- Job: pass four separate lines from a station's supply tubes to the tubes inside a wafer transport module. One line is vacuum at -60 kPa, three are air at 0.45 MPa.
- Datum: middle of its place on the module's 6 mm thick floor; x right, y back.
- Floor: M3 threads at x ±33 mm, reached only from above.
- Supply tubes come from the front, in M5 push-in fittings with 3 mm of thread and a collar 12 mm across.
- Inner tubes leave upward, from M5 fittings with 3 mm of thread, up to 8 mm across flats.
- Room: two 12 mm washers lie on the floor at x 37, y ±13.5 mm, which leaves 15 mm between them.
- Nothing moves. Cleanroom, 20 to 25 °C.
- Quantity: 60 a year.

Each line has to turn from the front to the top without meeting its neighbour. Two blind 4.2 mm drillings, each 8.5 mm deep, cross at right angles inside the block. Neither breaks out, so no passage needs a plug. At 60 a year this is a plain milled and drilled block of 6061.

The ports are 15 mm apart, which leaves 3 mm between the 12 mm collars. The front row lies 6.5 mm up, so the collars clear the floor by 0.5 mm. With the ports in the middle of the front face, the block is 13 mm high.

It is 12 mm wide because its right end reaches between two washers 15 mm apart; 1.5 mm stays free on each side. The M5 threads are 3.5 mm deep for fittings with 3 mm of thread.

Two M3 screws pass down through the ends, 33 mm from the middle, with 6.3 mm of metal between their holes and the nearest port.

The model, in build123d:

```python
"""Manifold."""

from functools import cache
from typing import NamedTuple
from build123d import *

UP = Vector(0, 0, 1)
FRONT, BACK = Vector(0, -1, 0), Vector(0, 1, 0)
RIGHT = Vector(1, 0, 0)
BOTH = (-1, 1)
CUT = Mode.SUBTRACT
CAP = "ISO4762"
SUNK = "ISO10642"
PITCH = {2: 0.4, 2.5: 0.45, 3: 0.5, 4: 0.7, 5: 0.8, 6: 1, 10: 1}
CLEARANCE = {2: 2.4, 2.5: 2.9, 3: 3.4, 4: 4.5, 5: 5.5, 6: 6.6}
COUNTERBORE = {3: 6, 4: 8, 5: 9.5, 6: 11}
WASHER = {3: (3.2, 7, 0.5), 4: (4.3, 9, 0.8), 5: (5.3, 10, 1), 6: (6.4, 12, 1.6)}
PORT_DRILL = {3: 2.5, 5: 4.2}


class Screws(NamedTuple):
    """A set of like screws. seats: where heads or washers bear; out: the way the heads face; grip: from there to the tapped piece."""

    kind: str
    m: float
    length: float
    out: Vector
    seats: list
    grip: float
    washer: bool = False

    @property
    def lift(self):
        return WASHER[self.m][2] if self.washer else 0


def facing(way, points):
    """A place at each point, with its z along way."""
    return [Location(Plane(Vector(p), x_dir=BACK if abs(way.X) > 0.99 else RIGHT - way * way.X, z_dir=way)) for p in points]


def moved(points, by):
    return [Vector(p) + by for p in points]


PAD_Z = 32
CHANNEL_T = 6
SHELF_Z = PAD_Z + CHANNEL_T
MANIFOLD_AT, MANIFOLD, MANIFOLD_TAP, MANIFOLD_DRILLED = Vector(54, -47.5, SHELF_Z), (74, 12, 13), 3.5, 8.5
PORT_XS = [15 * (k - 1.5) for k in range(4)]  # vacuum, lower, full lift, half lift
INLETS = moved([(x, -MANIFOLD[1] / 2, MANIFOLD[2] / 2) for x in PORT_XS], MANIFOLD_AT)
OUTLETS = moved([(x, 0, MANIFOLD[2]) for x in PORT_XS], MANIFOLD_AT)
MANIFOLD_SCREWS = Screws(CAP, 3, 18, UP, moved([(33 * s, 0, MANIFOLD[2]) for s in BOTH], MANIFOLD_AT), MANIFOLD[2])


def block(xs, ys, zs, mode=Mode.ADD):
    with Locations((min(xs), min(ys), min(zs))):
        Box(abs(xs[1] - xs[0]), abs(ys[1] - ys[0]), abs(zs[1] - zs[0]), align=Align.MIN, mode=mode)


def span(size, middle=0):
    return middle - size / 2, middle + size / 2


def disc(d, z0, z1, mode=Mode.ADD):
    with Locations((0, 0, (z0 + z1) / 2)):
        Cylinder(d / 2, abs(z1 - z0), mode=mode)


def outline(corners, plane=Plane.XY):
    """A sketch through corners (u, v) or (u, v, radius)."""
    clockwise = sum(a[0] * b[1] - a[1] * b[0] for a, b in zip(corners, corners[1:] + corners[:1])) < 0
    with BuildSketch(plane) as sketch:
        Polygon(*[c[:2] for c in (corners[::-1] if clockwise else corners)], align=None)
        for u, v, radius in (c for c in corners if len(c) > 2):
            fillet(sketch.vertices().sort_by_distance((u, v, 0))[0], radius)
    return sketch.sketch


def turned(profile, mode=Mode.ADD):
    revolve(outline(profile, Plane.XZ), Axis.Z, mode=mode)


@cache
def drill_shape(d, depth):
    with BuildPart() as tool:
        turned([(0, 0), (d / 2, 0), (d / 2, -depth), (0, -depth - 0.3 * d)])
    return tool.part


def bore(way, points, d, depth):
    """Flat-bottomed or through holes, from a face that looks along way."""
    with Locations(*facing(way, points)):
        disc(d, -depth, 0, CUT)


def drill(way, points, d, depth):
    with Locations(*facing(way, points)):
        add(drill_shape(d, depth), mode=CUT)


def tap(way, points, m, depth, through=False):
    bore(way, points, m, depth)
    if not through:
        drill(way, points, m - PITCH[m], depth + 2 * PITCH[m])


def pass_screws(screws, origin, sunk=0):
    """Clearance holes for a set of screws, counterbored up from their seats by sunk."""
    seats = moved(screws.seats, -origin)
    bore(screws.out, seats, CLEARANCE[screws.m], screws.grip)
    if sunk:
        bore(-screws.out, seats, COUNTERBORE[screws.m], sunk)
    if screws.kind == SUNK:
        drill_point = Align.CENTER, Align.CENTER, Align.MAX
        with Locations(*facing(screws.out, seats)):
            Cone(screws.m / 2, 1.12 * screws.m, 0.62 * screws.m, align=drill_point, mode=CUT)


length, width, height = MANIFOLD
with BuildPart() as manifold:
    block(span(length), span(width), (0, height))
    for way, ports in ((FRONT, INLETS), (UP, OUTLETS)):  # M5 ports
        tap(way, moved(ports, -MANIFOLD_AT), 5, MANIFOLD_TAP, True)
        drill(way, moved(ports, -MANIFOLD_AT), PORT_DRILL[5], MANIFOLD_DRILLED)
    pass_screws(MANIFOLD_SCREWS, MANIFOLD_AT)

result = manifold.part
```
